In the hand of an underwater arm, this rod pulls two fingers shut through a 12 mm cross pin. Take the piston's outer face as datum: the rod screws into the piston there (M12x1.25, with a 2.5 mm recess for an O-ring), and the pin's centre lies at 153.5 mm. With the jaw shut, a gland with a 16 mm guide, seal and wiper ends at 127 mm; the rod moves out by 17 mm to open. The fingers' cranks leave 11 mm between them for the rod's end, which passes a 25 mm hole. The pull is up to 13.9 kN, and sand and sea water reach the outer end. Twelve a year.

The seal wants a round, hard shank and the fingers want a flat end, so one bar is turned and then milled. It is 420 stainless at 30 HRC, ground and hard-chromed where the seal runs.

The shank is 16 mm. Beyond the gland it grows to a 24 mm head, which passes the 25 mm hole, and is milled to a tongue 10 mm thick. That leaves 0.5 mm to the crank on each side.

Beside the pin's hole, 113 mm2 remain and carry 13.9 kN at 123 MPa; a plain 16 mm end would leave only 2 mm beside the hole. The tongue runs 13 mm past the pin's centre.

The flats start at 131.5 mm, 4.5 mm outside the gland with the jaw shut, so no edge ever meets the wiper.

The weakest section is the 10 mm relief behind the thread, which also holds the O-ring: 177 MPa. The pin's hole is finished after hardening, to grip a pressed-in pin.

The model, in FreeCAD:

```python
"""Jaw rod."""

import FreeCAD as App
import Part
from FreeCAD import Vector

STBD = Vector(0, -1, 0)
SIDES = (-1, 1)  # starboard, port
RUN = 0.05  # comes off a shaft that runs or slides in its hole
LEAD = 0.5  # lead-in chamfer


def reamed(at, along, d, depth):
    """With a lead-in at each open end."""
    sink = d + 2 * LEAD
    return [
        Part.makeCylinder(d / 2, depth, at, along),
        Part.makeCone(sink / 2, 0, sink / 2, at, along),
        Part.makeCone(sink / 2, 0, sink / 2, at + along * depth, along * -1),
    ]


PISTON_L = 15
ROD_D = 16
ROD_THREAD = 12
ROD_THREAD_L = 14.5
ROD_RELIEF = 2.5
WRIST_L = 105
SPINDLE_FLANGE_T = 10
JAW_FLOOR = 38
JAW_TRAVEL = 17
JAW_GLAND_L = 64
SPINDLE_FACE = WRIST_L + 1 + SPINDLE_FLANGE_T
PALM_Z = SPINDLE_FACE + JAW_GLAND_L
PALM_PIVOT = 35
TONGUE_T = 10
CROSS_PIN_D = 12
CROSS_PIN_Z = PALM_Z + PALM_PIVOT - JAW_TRAVEL / 2  # with the jaw shut
JAW_ROD_L, TONGUE_D, TONGUE_L, TONGUE_TIP = CROSS_PIN_Z - JAW_FLOOR - PISTON_L, 24, 35, 13
TONGUE_ROOT = JAW_ROD_L + TONGUE_TIP - TONGUE_L


def half_section(outside):
    """The face of a solid turned piece. The list runs up z as (diameter, z)."""
    ring = [(0, outside[0][1])] + outside + [(0, outside[-1][1]), (0, outside[0][1])]
    return Part.Face(Part.makePolygon([Vector(0, d / 2, z) for d, z in ring]))


ROD_END = [(ROD_THREAD - 2, -ROD_THREAD_L), (ROD_THREAD, 1 - ROD_THREAD_L), (ROD_THREAD, -ROD_RELIEF), (ROD_THREAD - 2, -ROD_RELIEF), (ROD_THREAD - 2, 0), (ROD_D - 1, 0), (ROD_D - RUN, 1)]
JAW_ROD = ROD_END + [(ROD_D - RUN, TONGUE_ROOT), (TONGUE_D, TONGUE_ROOT + 8), (TONGUE_D, JAW_ROD_L + TONGUE_TIP - 3), (TONGUE_D - 6, JAW_ROD_L + TONGUE_TIP)]
CROSS_PIN_HOLE = reamed(Vector(0, TONGUE_T / 2, JAW_ROD_L), STBD, CROSS_PIN_D, TONGUE_T)

rod = half_section(JAW_ROD).revolve(Vector(0, 0, 0), Vector(0, 0, 1), 360)
for s in SIDES:  # the tongue lies between the fingers' cranks
    y = s * (TONGUE_T + ROD_D) / 2 - ROD_D / 2
    rod = rod.cut(Part.makeBox(2 * ROD_D, ROD_D, TONGUE_L, Vector(-ROD_D, y, TONGUE_ROOT)))
for tool in CROSS_PIN_HOLE:
    rod = rod.cut(tool)

result = rod.removeSplitter()
Part.show(result)
```
